This housing encloses the belt drive of a small measuring spindle and carries its motor. Datum: spindle axis at the spindle block's end face; y rear, z up, depth away from the block, in mm.

- Block: face 56 x 50, M4 threads at y ±14, z ±16; 3 mm dowels at y ±20 stand out 5.
- Spindle: its end reaches depth 33. Its nut, 17 across at the end face, reaches depth 1.6. Its pulley, 39 across with the belt, lies at depths 8 to 24.
- Motor: NEMA 17 (pilot 22, M3 on 31 square), beside the block, axis at y 68.6. It must shift ±1 to tension the belt. Peak belt pull: 73 N.
- Pulley set screws: reached from above at depth 19, y 0 and 68.6.
- From below: switch M8 x 1 at depth 28, y 0; connector, M3, at depth 27, y 30 and 68.
- A flat screwed cover closes the far side.
- Five a year.

One milled box does three jobs: it locates on the block, holds the motor and guards the belt. It is hollowed from 6061 plate, 125 x 50 x 37 mm, since five a year won't carry a casting.

The 7 mm floor takes the motor and the counterbored M4 screws. It leaves 1 mm to the pulley, and the open side ends 4 mm beyond the spindle. Walls of 4 mm leave about 1.4 mm above and below the belt.

The pocket's corners have a 12 mm radius. That lets a stout cutter do the work and leaves 2.8 mm of metal beside each M3 cover thread; a sharp corner would cut into them.

Pilot and screws of the motor sit in slots that allow ±1 mm. One dowel enters a round hole and the other a slot, which absorbs the error of their spacing. Two 12 mm holes in the top let a key reach the pulleys' set screws with the cover on. The belt runs only about 5 mm below the top face, within a fingertip's reach, so a soft 12 mm plug must close each hole before the motor runs. The switch has only 4 mm of thread in the wall, so it needs a lock nut.

The model, in CadQuery:

```python
"""Belt housing."""

from math import radians, tan
import cadquery as cq

PITCH = {2.5: 0.45, 3: 0.5, 4: 0.7, 5: 0.8, 6: 1, 8: 1.25}
CORE = {2.5: 2.05, 3: 2.5, 4: 3.3, 5: 4.2, 6: 5, 8: 6.8}
CLEAR = {2.5: 2.9, 3: 3.4, 4: 4.5, 5: 5.5, 6: 6.6, 8: 9}
COUNTERBORE = {3: 6, 4: 8, 5: 9.5, 6: 11, 8: 14}
DOWEL_SLOT, DOWEL_PLAY = 1, 0.02  # how much longer and wider a dowel's slot is than the dowel
HEAD_W, HEAD_H, HEAD_EDGE = 56, 50, 2
BELT_HOUSING_L = 37
BELT_HOUSING_W = 125
BELT_WALL = 7
BELT_SIDE = 4
BELT_R = 12
BELT_SCREWS, BELT_DOWELS = [(y, z) for y in (-14, 14) for z in (-16, 16)], [(-20, 0), (20, 0)]
COVER_SCREWS = [(y, z) for y in (4.5 - HEAD_W / 2, BELT_HOUSING_W - HEAD_W / 2 - 4.5) for z in (-20.5, 20.5)]
ACCESS_X = -19
ACCESS_D = 12
HOME_X = -28
PLUG_X, PLUG_Y = -27, (30, 68)
MOTOR_Y = 68.6
MOTOR_PILOT = 22
MOTOR_SLOT = 2
MOTOR_SCREWS = [(y, z) for y in (-15.5, 15.5) for z in (-15.5, 15.5)]
SHOULDER_BORE = 24


def drill_point(d):
    return d / 2 / tan(radians(59))


def tapped_hole(size, depth, x):
    """A blind thread along +x from x, drilled two and a half pitches deeper."""
    core, end = CORE[size], depth + 2.5 * PITCH[size]
    return (
        cq.Workplane("XY")
        .polyline([
            (x, 0),
            (x, size / 2),
            (x + depth, size / 2),
            (x + depth, core / 2),
            (x + end, core / 2),
            (x + end + drill_point(core), 0),
        ])
        .close()
        .revolve(360, (0, 0, 0), (1, 0, 0))
    )


middle = (BELT_HOUSING_W - HEAD_W) / 2
floor = cq.Workplane("YZ", origin=(-BELT_WALL, 0, 0))
top = cq.Workplane("XY", origin=(0, 0, HEAD_H / 2))
bottom = cq.Workplane("XY", origin=(0, 0, -HEAD_H / 2))

# The head's section, with its two upper edges bevelled
housing = (
    cq.Workplane("YZ")
    .center(middle, 0)
    .rect(BELT_HOUSING_W, HEAD_H)
    .extrude(-BELT_HOUSING_L)
    .edges("|X and >Z")
    .chamfer(HEAD_EDGE)
)
cavity = (
    cq.Workplane("YZ", origin=(-BELT_WALL, 0, 0))
    .center(middle, 0)
    .rect(BELT_HOUSING_W - 2 * BELT_SIDE, HEAD_H - 2 * BELT_SIDE)
    .extrude(BELT_WALL - BELT_HOUSING_L)
    .edges("|X")
    .fillet(BELT_R)
)
housing = housing.cut(cavity)

# The motor slides in slots to tension the belt
housing = (
    housing.copyWorkplane(floor)
    .pushPoints([(MOTOR_Y, 0)])
    .slot2D(MOTOR_SLOT + MOTOR_PILOT + 0.2, MOTOR_PILOT + 0.2)
    .cutBlind(BELT_WALL)
    .copyWorkplane(floor)
    .pushPoints([(y + MOTOR_Y, z) for y, z in MOTOR_SCREWS])
    .slot2D(MOTOR_SLOT + CLEAR[3], CLEAR[3])
    .cutBlind(BELT_WALL)
)

# Shoulder bore and counterbored screws
housing = (
    housing.copyWorkplane(floor)
    .circle(SHOULDER_BORE / 2)
    .cutBlind(BELT_WALL)
    .copyWorkplane(floor)
    .pushPoints(BELT_SCREWS)
    .circle(CLEAR[4] / 2)
    .cutBlind(BELT_WALL)
    .copyWorkplane(floor)
    .pushPoints(BELT_SCREWS)
    .circle(COUNTERBORE[4] / 2)
    .cutBlind(4)
)

# A reamed hole, and a slot that points at it and takes up the error of the dowels' pitch
housing = (
    housing.copyWorkplane(floor)
    .pushPoints(BELT_DOWELS[:1])
    .circle(3 / 2)
    .cutBlind(BELT_WALL)
    .copyWorkplane(floor)
    .pushPoints(BELT_DOWELS[1:])
    .slot2D(DOWEL_SLOT + 3 + DOWEL_PLAY, 3 + DOWEL_PLAY)
    .cutBlind(BELT_WALL)
)

cover_thread = tapped_hole(3, 8, -BELT_HOUSING_L)
for y, z in COVER_SCREWS:
    housing = housing.cut(cover_thread.translate((0, y, z)))

housing = (
    housing.copyWorkplane(top)
    .pushPoints([(ACCESS_X, y) for y in (0, MOTOR_Y)])
    .circle(ACCESS_D / 2)
    .cutBlind(-(BELT_SIDE + 2))
    .copyWorkplane(bottom)
    .pushPoints([(HOME_X, 0)])
    .circle(8 / 2)  # M8 x 1 for the home switch
    .cutBlind(BELT_SIDE + 1)
    .copyWorkplane(bottom)
    .pushPoints([(PLUG_X, y) for y in PLUG_Y])
    .circle(3 / 2)
    .cutBlind(BELT_SIDE)
)

result = housing
```
